Under the frame of a toy quadcopter, a tray carries the flight pack, the landing legs and a camera carrier; the datum is the middle of the frame's underside, nose toward -y. It is screwed from above, with 1.4 x 4 mm tapping screws, through 3.75 mm seats, 1.5 mm deep, at x ±16, y -5 and 4, takes from the rear a pouch 25 mm wide, 41 to 44 long and up to 9.9 thick, which foam presses down and rearward and fingers must be able to pull out, and holds the camera carrier's top face 15.3 mm below the datum by the same screws at x 0, y -17 and 5. Four 2 mm carbon struts start from x ±41, y ±30.5, 54.6 mm down, lean 34 degrees inward and 13 toward mid-length, end 50.5 mm along their axes, and each bring up to 18 N from the floor; yearly need is 100,000.

Legs and pack compete for the same few millimetres, so the strut seats are blind and stop below the pack's floor. Each strut sits 9.5 mm deep in a socket that grows from 4.1 mm at its mouth to 5.1 mm at the strut's end. There 18 N acts at 29.8 mm, and 536 N mm on 12.7 mm³ is 42 MPa, just under the 45 MPa at which ABS yields. A bar 8 mm wide and 2 mm deep joins each pair of sockets across the floor.

The bay is 25.6 mm wide, 45.7 long and 10.7 high. The pack drops behind a lip 0.8 mm high and 12 wide, against which the foam holds it. The side walls end short of the pack's rear corners, which leaves them to finger and thumb. The tray is moulded in ABS, with slides for the splayed sockets, whose seats are drilled afterwards.

The model, in CadQuery:

```python
"""Battery tray. z = 0 is under its floor, 11.8 mm below the frame's underside; BOOM_Z, TRAY_Z and MOUNT_Z are heights above the ground."""

import math
import cadquery as cq

WALL = 1.1  # mouldings
DRAFT = 0.7
LEAD_IN = 0.3
BOND_PLAY = 0.1  # a glued rod's seat is so much over size
DRILL_POINT = 0.3  # of its diameter
LARGE_LENGTH = 4
LARGE_PILOT = 1.1
BOSS_D = 3.4
BOOM_Z = 59
BOOM = 3
SOCKET = BOOM + 2 * WALL
PAD_X = 16
PAD_YS = (-5, 4)
PAD_RECESS = 1.5
CELL_W = 25
BAY_FRONT, BAY_L, BAY_H = -20.7, 45.7, 10.7  # takes a cell of 41 to 44, swollen to 9.9
BAY_REAR = BAY_FRONT + BAY_L
TRAY_WALL, TRAY_FRONT, TRAY_END = WALL, -23, 23
TRAY_HALF, TRAY_H = CELL_W / 2 + 0.5 + TRAY_WALL, TRAY_WALL + BAY_H
TRAY_Z = BOOM_Z - SOCKET / 2 - TRAY_H
TRAY_SIDE = [(-22.5, 0), (20.5, 0), (20.5, 2), (16.5, TRAY_H), (-18, TRAY_H), (-22.5, 8)]  # it leaves the cell's rear corners to finger and thumb
TRAY_STOP_H, TRAY_WINDOW = 7.6, (-12, 12)
BEAM_Y, BEAM_W, BEAM_H, BEAM_FLANK = 18.7, 8, 2, 15  # a bar under the floor joins each pair of strut sockets
LIP_W, LIP_L, LIP_H = 12, 2.2, 0.8  # the cell drops in behind it, and is lifted over it
SKID_X = 41
SKID_Y = 30.5
SKID_R = 1.8
SPLAY, RAKE = 34, 13
STRUT_D, STRUT_L, STRUT_START = 2, 48.5, 2
STRUT_MOUTH, STRUT_SOCKET_D, STRUT_SOCKET_L, STRUT_SOCKET_FLARE = 41, 4.1, 17, 3
GLUE_WELL = 0.5  # beyond the strut's upper end, for spare glue and the play of its sawn length
STRUT_SEAT_L = STRUT_START + STRUT_L - STRUT_MOUTH + GLUE_WELL  # blind, so that no strut can reach the cell
STRUT_BORE = STRUT_D + BOND_PLAY
MOUNT_Z = 40
MOUNT_T = WALL
MOUNT_SCREW_YS = (-17, 5)
UP = (0, 0, 1)
DOWN = (0, 0, -1)


def lean(length, angle=DRAFT):
    return abs(length) * math.tan(math.radians(angle))


def peg(d, start, way, length, draft=DRAFT):
    """A round boss or core pin, d across at its start and narrowing along its way."""
    if not draft:
        return cq.Solid.makeCylinder(d / 2, length, cq.Vector(start), cq.Vector(way))
    return cq.Solid.makeCone(d / 2, d / 2 - lean(length, draft), length, cq.Vector(start), cq.Vector(way))


def strut_seat(depth):
    """A drilled seat, with room for glue and the drill's point beyond the strut's end."""
    depth += BOND_PLAY
    r = STRUT_BORE / 2
    profile = [(0, 0), (r + LEAD_IN, 0), (r, LEAD_IN), (r, depth), (0, depth + DRILL_POINT * STRUT_BORE)]
    return cq.Workplane("XZ").polyline(profile).close().revolve(360, (0, 0), (0, 1))


def pad(xs, ys, root, tip, draft=DRAFT):
    """An upright rib or window, of the given size at its root and narrowing to its tip."""
    return (
        cq.Workplane("XY", origin=(sum(xs) / 2, sum(ys) / 2, root))
        .rect(abs(xs[1] - xs[0]), abs(ys[1] - ys[0]))
        .extrude(tip - root, taper=draft)
    )


def tray_screws():
    return [(side * PAD_X, y) for side in (1, -1) for y in PAD_YS]


def skid_plane(side, end):
    """Where a strut meets a skid: x toward the skid's nearer end, z in the plane of the struts."""
    return cq.Plane(
        origin=(side * SKID_X, end * SKID_Y, SKID_R),
        xDir=(0, end, 0),
        normal=(-side * math.sin(math.radians(SPLAY)), 0, math.cos(math.radians(SPLAY))),
    )


def strut_place(side, end, along):
    rake = cq.Location(cq.Vector(0, 0, 0), cq.Vector(0, 1, 0), -RAKE)
    return cq.Location(skid_plane(side, end)) * rake * cq.Location(cq.Vector(0, 0, along))


LEGS = [(side, end) for end in (-1, 1) for side in (1, -1)]

# floor, which runs out to the lip behind the cell
tail = BAY_REAR + LIP_L
window = (
    cq.Workplane("XY", origin=(0, sum(TRAY_WINDOW) / 2, 0))
    .rect(CELL_W - 7, TRAY_WINDOW[1] - TRAY_WINDOW[0])
    .extrude(TRAY_WALL)
    .edges("|Z")
    .fillet(2)
)
bridge = cq.Workplane("XY", origin=(0, MOUNT_SCREW_YS[1], 0)).rect(CELL_W, 2 * BOSS_D).extrude(TRAY_WALL)
tray = (
    cq.Workplane("XY")
    .polyline([(-TRAY_HALF, TRAY_FRONT), (TRAY_HALF, TRAY_FRONT), (TRAY_HALF, TRAY_END), (LIP_W / 2, tail), (-LIP_W / 2, tail), (-TRAY_HALF, TRAY_END)])
    .close()
    .extrude(TRAY_WALL)
    .cut(window)
    .union(bridge)
)
lip = [(BAY_REAR, TRAY_WALL), (tail, TRAY_WALL), (BAY_REAR + 0.6, TRAY_WALL + LIP_H), (BAY_REAR, TRAY_WALL + LIP_H)]
tray = tray.union(cq.Workplane("YZ", origin=(-LIP_W / 2, 0, 0)).polyline(lip).close().extrude(LIP_W))

# side walls, front stop and the posts for the frame's screws
side_view = cq.Workplane("YZ").polyline(TRAY_SIDE).close().extrude(2 * TRAY_HALF, both=True)
for side in (1, -1):
    xs = side * (TRAY_HALF - TRAY_WALL - 0.2), side * TRAY_HALF
    tray = tray.union(pad(xs, (TRAY_FRONT, TRAY_END), TRAY_WALL, TRAY_H, 0.55).intersect(side_view))
tray = tray.union(pad((0.6 - TRAY_HALF, TRAY_HALF - 0.6), (BAY_FRONT - TRAY_WALL - 0.15, BAY_FRONT), TRAY_WALL, TRAY_STOP_H))
top = TRAY_H + PAD_RECESS
for x, y in tray_screws():
    tray = (
        tray.union(peg(BOSS_D + 2 * lean(top), (x, y, 0), UP, top))
        .union(pad((math.copysign(TRAY_HALF - 0.5, x), x), (y - 0.6, y + 0.6), 0, TRAY_H - 1))
        .cut(peg(LARGE_PILOT, (x, y, top), DOWN, LARGE_LENGTH, 0))
        .cut(peg(BOSS_D - 2, (x, y, 0), UP, top - LARGE_LENGTH - WALL))
    )

# bars and strut sockets
for end in (1, -1):
    ys = end * BEAM_Y - BEAM_W / 2, end * BEAM_Y + BEAM_W / 2
    tray = tray.union(pad((0.6 - TRAY_HALF, TRAY_HALF - 0.6), ys, 0, BEAM_H, BEAM_FLANK).mirror("XY"))
below = cq.Workplane("XY", origin=(0, 0, -TRAY_Z)).rect(2 * SKID_X, 2 * SKID_Y).extrude(TRAY_Z + TRAY_WALL)
for leg in LEGS:
    mouth = cq.Location(cq.Vector(0, 0, -TRAY_Z)) * strut_place(*leg, STRUT_MOUTH)
    socket = peg(STRUT_SOCKET_D, (0, 0, 0), UP, STRUT_SOCKET_L, -STRUT_SOCKET_FLARE).moved(mouth)
    tray = tray.union(cq.Workplane(obj=socket).intersect(below))
    tray = tray.cut(cq.Workplane(obj=strut_seat(STRUT_SEAT_L).val().moved(mouth)))

# bosses for the camera's mount
drop = TRAY_Z - MOUNT_Z - MOUNT_T
for y in MOUNT_SCREW_YS:
    tray = tray.union(peg(BOSS_D + 2 * lean(drop), (0, y, 0), DOWN, drop))
    tray = tray.cut(peg(LARGE_PILOT, (0, y, -drop), UP, drop, 0))

result = tray
```
